- Trailing-edge control surface on each hinged wing panel of a small indoor glider.
- Needed: 10 a year, two per aircraft, one left and one right.
- Datum: the hinge line at the control horn; x outboard, y aft.
- Opening in the panel: x −37.6 to 34.6. The panel's front edge lies 0.5 mm ahead of the hinge line.
- The panel is 1.5 mm thick and flat in this region. Its trailing edge lies at y 15.3 at the inner end of the opening and 13.6 at the outer end.
- Hinge: 9 mm wide tape over the upper face.
- Horn: a 1 mm thick tab, y 6 to 11.5 at x 0, passes up through the flap and is glued.
- Travel 25° each way; hinge moment 5 N mm.

The wing is flat here, so the flap can be a plain piece of 1.5 mm foam, level with the panel on both faces. Laser cutting makes the outline and the horn's slot in one pass, and nothing has to be formed.

It is 69.8 mm long, which leaves 1.2 mm at each end of the opening so that it swings without rubbing. Its front edge starts 0.5 mm behind the hinge line. With the panel's edge that makes a 1 mm gap, bridged by the tape. The rear edge tapers to continue the panel's trailing edge.

The slot is 1.1 × 5.6 mm, 0.1 mm larger each way than the tab, which leaves room for glue. Both faces are alike, so the same piece turned over fits the other wing, and one drawing covers all ten.

The model, in OpenSCAD:

```openscad
// Flap. Origin at the horn, on the hinge line, in the middle of the sheet. Turned over, it serves the right side.

$fn = 96;

FOAM = 1.5; // polystyrene foam sheet
SKIN = 96; // unrolled, for a chord of 95
NOSE_TURN = 25; // drooped leading edge
BACK_TURN = 4.5; // straight from here to the trailing edge
ENTRY = 23.7; // slope of the skin at the leading edge
PANEL_SPAN = 127.5; // hinge to tip
TRAIL_SWEEP = 3;
FLAP_FROM = 26;
FLAP_TO = 97;
FLAP_STATION = 80;
FLAP_SLIT = 1.2;
FLAP_GAP = 1;
FLAP_HORN_X = 63;
HORN_T = 1;
HORN_SLOT = 1.1;
FLAP_TAB = [6, 11.5];

eps = 0.01;

// The skin is straight from the hinge line to the trailing edge.
FLAP_CHORD = (SKIN - FLAP_STATION) * cos(ENTRY - NOSE_TURN - BACK_TURN);

// Distance from the hinge line.
function trailing_edge(x) = FLAP_CHORD - TRAIL_SWEEP * x / PANEL_SPAN;

module horn_slot(x, tab) {
    translate([x, (tab[0] + tab[1]) / 2])
        square([HORN_SLOT, tab[1] - tab[0] + HORN_SLOT - HORN_T], center = true);
}

ends = [FLAP_FROM + FLAP_SLIT / 2, FLAP_TO - FLAP_SLIT / 2];

difference() {
    linear_extrude(FOAM, center = true)
        polygon([
            [ends[0] - FLAP_HORN_X, FLAP_GAP / 2],
            [ends[1] - FLAP_HORN_X, FLAP_GAP / 2],
            [ends[1] - FLAP_HORN_X, trailing_edge(ends[1])],
            [ends[0] - FLAP_HORN_X, trailing_edge(ends[0])]
        ]);
    linear_extrude(FOAM + 2 * eps, center = true)
        horn_slot(0, FLAP_TAB);
}
```
